Where an M3 screw clamps a small gripper to its robot, this piece takes the clamping load between two nut pockets, so that the glass-filled plastic there doesn't creep. The body is 16 mm thick, with a nut pocket 2.5 mm deep at each end of the screw's axis, one for the nut and one for a metal spacer against the robot; a round spring pocket comes within 3.1 mm of that axis at mid-length. The screw is tightened to 0.5 N m, about 830 N, at 5 to 90 °C. Two go into each gripper, 6,000 a year.

A nut in either pocket must bear on metal, so the length is what the pockets leave: 16 − 2 × 2.5 = 11 mm. The body is moulded round the sleeve, and both ends are faced, since the mould shuts on them.

The bore is 3.2 mm for the M3 screw, and the outside is 4 mm. Over the middle 7 mm it narrows to 3.85 mm. Plastic fills that waist and locks the sleeve lengthwise, and the wall beside the spring pocket gains a little thickness.

The chamfered ends are the weakest section: 3.5 mm² under 830 N gives about 240 MPa. Half-hard brass C360 carries that, but with little to spare, so the tightening torque must be respected. The sleeve is turned from bar. Small chamfers at both mouths let either end go onto the mould's pin first.

The part in CadQuery (millimetres):

```python
"""Mounting sleeve."""

import cadquery as cq

THICK = 16
NUT_DEPTH = 2.5
SLEEVE_BORE, SLEEVE_D, SLEEVE_L = 3.2, 4, THICK - 2 * NUT_DEPTH
SLEEVE_BAND = (3.85, 7)  # a waist locks it in, and thickens the web round it
BAND_RAMP, TUBE_CHAMFER = 0.4, 0.1


def banded_rod(diameter, length, band):
    """The outside of a bush or sleeve, along z about its middle; the band keys it into the moulding."""
    band_d, band_l = band
    upper = [(band_d / 2, band_l / 2), (diameter / 2, band_l / 2 + BAND_RAMP), (diameter / 2, length / 2), (0, length / 2)]
    lower = [(x, -z) for x, z in reversed(upper)]
    return cq.Workplane("XZ").polyline(lower + upper).close().revolve(360, (0, 0, 0), (0, 1, 0))


diameter = SLEEVE_D
bore = SLEEVE_BORE
length = SLEEVE_L
band = SLEEVE_BAND

rod = banded_rod(diameter, length, band)
tube = rod.faces(">Z").workplane(origin=(0, 0, 0)).hole(bore)
tube = tube.edges("%CIRCLE").edges(cq.selectors.RadiusNthSelector(0)).chamfer(TUBE_CHAMFER)

result = tube
```
